On top of a robot's forearm, a bundle of cables and air hoses 13 mm across leaves a swivelling elbow fitting, runs straight for a while, and then enters a flexible conduit. We need the straight piece, 40 a year.

Both fittings have a bore of 32.2 mm, 25 mm deep, which ends in a lip of 27 mm inside diameter. Two M3 set screws in each fitting bear on the piece, 7 and 18 mm from its end. At least 130 mm must stay straight between the fittings. The bundle includes motor cores at mains voltage. The piece turns with the swivel, so an earth wire to it would be a nuisance. It carries only its own weight and the pull of the conduit.

A metal tube round mains cores would have to be earthed, and this one turns. Polyamide insulates, so it needs no earth wire.

I use black PA6 tube of 32 mm outside and 29 mm inside. The outside slides into the 32.2 mm bores. The inside leaves plenty of room round the 13 mm bundle and stays wider than the 27 mm lips, which stand 1 mm proud of it all round and keep the cables off the sawn ends.

The tube is sawn to 200 mm: 25 mm in each fitting and 150 mm between them. It has no holes or threads, since the set screws press into the plain wall. After sawing it is only deburred.

The part in build123d (millimetres):

```python
"""Cable tube. Of the same insulating polyamide as its fittings, whose lips keep the wires off its sawn ends."""

from build123d import *

CUT = Mode.SUBTRACT
STANDING = (Align.CENTER, Align.CENTER, Align.MIN)
CONDUIT_BORE = 29
TUBE_D = 32
TUBE_L = 200


def level(points, z):
    return [(p[0], p[1], z) for p in points]


def disc(d, z0, z1, at=((0, 0),), mode=Mode.ADD):
    with Locations(*level(at, min(z0, z1))):
        Cylinder(d / 2, abs(z1 - z0), align=STANDING, mode=mode)


with BuildPart() as p:
    disc(TUBE_D, 0, TUBE_L)
    disc(CONDUIT_BORE, 0, TUBE_L, mode=CUT)

result = p.part
```
